A robot's front and rear covers meet at mid-length on each side, and this part, one per side and 50 a year, holds both of them to the deck above. Heights are from the floor and distances from the robot's centre: the deck's underside is at 352 mm, with 4.5 mm holes 138 mm out and 18 mm fore and aft; each 4 mm ASA cover has a 5.5 mm hole at 312 mm, 15 mm fore or aft of the joint, where its outside is about 204 mm out and slopes inward going up, some 3 in 10. All four screws are M4 x 12. If the robot drives against an obstacle, each cover screw takes up to 100 N along the robot; the covers come off often for service.

One bracket for both covers keeps their edges in line at the joint. Its outer face must follow a curved, sloping wall, which printing gives without a tool at 50 a year. ASA is the covers' own material.

The bracket is 56 mm wide, enough for both pairs of screws. It is 14 mm thick under the deck and deepens outward to 54 mm, so that it backs the cover round the screws at 312 mm. The outer face lies 0.15 mm inside the cover's wall.

All four screws go into brass inserts, because threads in plastic would wear with repeated service. The 5.6 mm holes are 11 mm deep for 8 mm inserts, and the outer pair stand square to the cover's surface. Common M4 inserts want this width; 5 mm holes would be 0.6 mm too narrow for them. A 100 N load acts 40 mm below the deck; over the 36 mm between the deck screws that pulls one of them with about 110 N. It also acts 66 mm outboard of them, and this twist presses each sideways with 100 x 66 / 36 = 183 N; with its half of the load itself, that makes about 190 N. Over an insert 5.6 mm across and 8 mm long this is some 4 N/mm2 on average, about a tenth of ASA's strength.

It prints upside down on its flat top, and the sloping underside needs no support.

CAD program (FreeCAD, mm):

```python
"""Cover bracket. It hangs under the scanner deck, and takes one side screw of each cover."""

import math
import FreeCAD as App
import Part
from FreeCAD import Vector

BODY_WALL = 4
LEDGE_Z = 359
EDGE_R = 6
LEVELS = [10, 60, 110, 160, 210, 260, 306, LEDGE_Z - EDGE_R]
OVAL_ROWS = [(a, b, 2.45) for a, b in [(238, 300), (233, 297), (228, 294), (222, 291), (216, 288), (209, 285), (202, 282), (194, 279)]]
HIP_ROWS = [(253, 243, 5.0), (251, 241, 5.0), (249, 239, 5.0), (246, 237, 4.9), (239, 233, 4.6), (222, 227, 3.9), (198, 216, 3.25), (173, 206, 2.65)]
BLEND = 12
ARCH_X = 210
GLUE_LINE = 0.15
BASE_Z, BASE_T = 100, 6
BASE_TOP = BASE_Z + BASE_T
LOWER_POST, UPPER_POST = 148, 95
DECK_T = 3
EQUIPMENT_Z = BASE_TOP + LOWER_POST
EQUIPMENT_TOP = EQUIPMENT_Z + DECK_T
SCANNER_Z = EQUIPMENT_TOP + UPPER_POST
BRACKET_W, BRACKET_X, BRACKET_T, BRACKET_Z = 56, 130, 14, 298
BRACKET_SCREWS = [(138, -18), (138, 18)]
SEAM_SCREW_Y, SEAM_SCREW_Z = 15, 312


def oval(row, t):
    """The radius of a plan outline at the angle t."""
    half_width, half_length, fullness = row
    return (abs(math.cos(t) / half_width) ** fullness + abs(math.sin(t) / half_length) ** fullness) ** (-1 / fullness)


def blended(p, q):
    """The larger of two radii, with a soft change from one to the other."""
    return (p + q + math.hypot(p - q, BLEND)) / 2


def rings(levels, radius, inset=0, start=180, count=64):
    """A closed spline at each level, from the angle start. With inset they lie one wall inside."""
    wires, angles = [], [2 * math.pi * (i / count + start / 360) for i in range(count)]
    for k, z in enumerate(levels):
        lo, hi = max(k - 1, 0), min(k + 1, len(levels) - 1)
        sway = [math.hypot(1, (radius(k, t + 0.01) - radius(k, t - 0.01)) / 0.02 / radius(k, t)) for t in angles]
        lean = [(radius(lo, t) - radius(hi, t)) / (levels[hi] - levels[lo]) for t in angles]
        radii = [radius(k, t) - inset * math.hypot(s, m) for t, s, m in zip(angles, sway, lean)]
        points = [Vector(r * math.cos(t), r * math.sin(t), z) for r, t in zip(radii, angles)]
        curve = Part.BSplineCurve()
        curve.interpolate(Points=points, PeriodicFlag=True, Parameters=[float(i) for i in range(count + 1)])
        wires.append(Part.Wire([curve.toShape()]))
    return wires


def body_form(inset=0):
    """The walls of the body as a solid, up to the rounded edge."""
    wires = rings(LEVELS, lambda k, t: blended(oval(OVAL_ROWS[k], t), oval(HIP_ROWS[k], t)), inset)
    return Part.makeLoft(wires, True, False, False, 8)


def seam_seat():
    """The outside of a cover under one of its side screws: the point, and the normal outward."""
    form = body_form()
    line = Part.makeLine(Vector(0, SEAM_SCREW_Y, SEAM_SCREW_Z), Vector(300, SEAM_SCREW_Y, SEAM_SCREW_Z))
    point = max((v.Point for v in line.common(form).Vertexes), key=lambda p: p.x)
    wall = max(form.Faces, key=lambda f: f.BoundBox.ZLength)
    return point, wall.normalAt(*wall.Surface.parameter(point))


profile = [(BRACKET_X, SCANNER_Z), (BRACKET_X, SCANNER_Z - BRACKET_T), (BRACKET_X + 20, SCANNER_Z - BRACKET_T), (ARCH_X - 26, BRACKET_Z), (ARCH_X, BRACKET_Z),
           (ARCH_X, SCANNER_Z)]
points = [Vector(x, -BRACKET_W / 2, z) for x, z in profile]
bracket = Part.Face(Part.makePolygon(points + points[:1])).extrude(Vector(0, BRACKET_W, 0))
bracket = bracket.common(body_form(BODY_WALL + GLUE_LINE))

point, normal = seam_seat()
seat = point - normal * (BODY_WALL + GLUE_LINE)
places = [(Vector(seat.x, end * seat.y, seat.z), Vector(normal.x, end * normal.y, normal.z)) for end in (1, -1)]
places += [(Vector(x, y, SCANNER_Z), Vector(0, 0, 1)) for x, y in BRACKET_SCREWS]
holes = [Part.makeCylinder(2.8, 22, centre - axis * 11, axis) for centre, axis in places]  # for M4 inserts, 8 long

result = bracket.cut(holes)
Part.show(result)
```
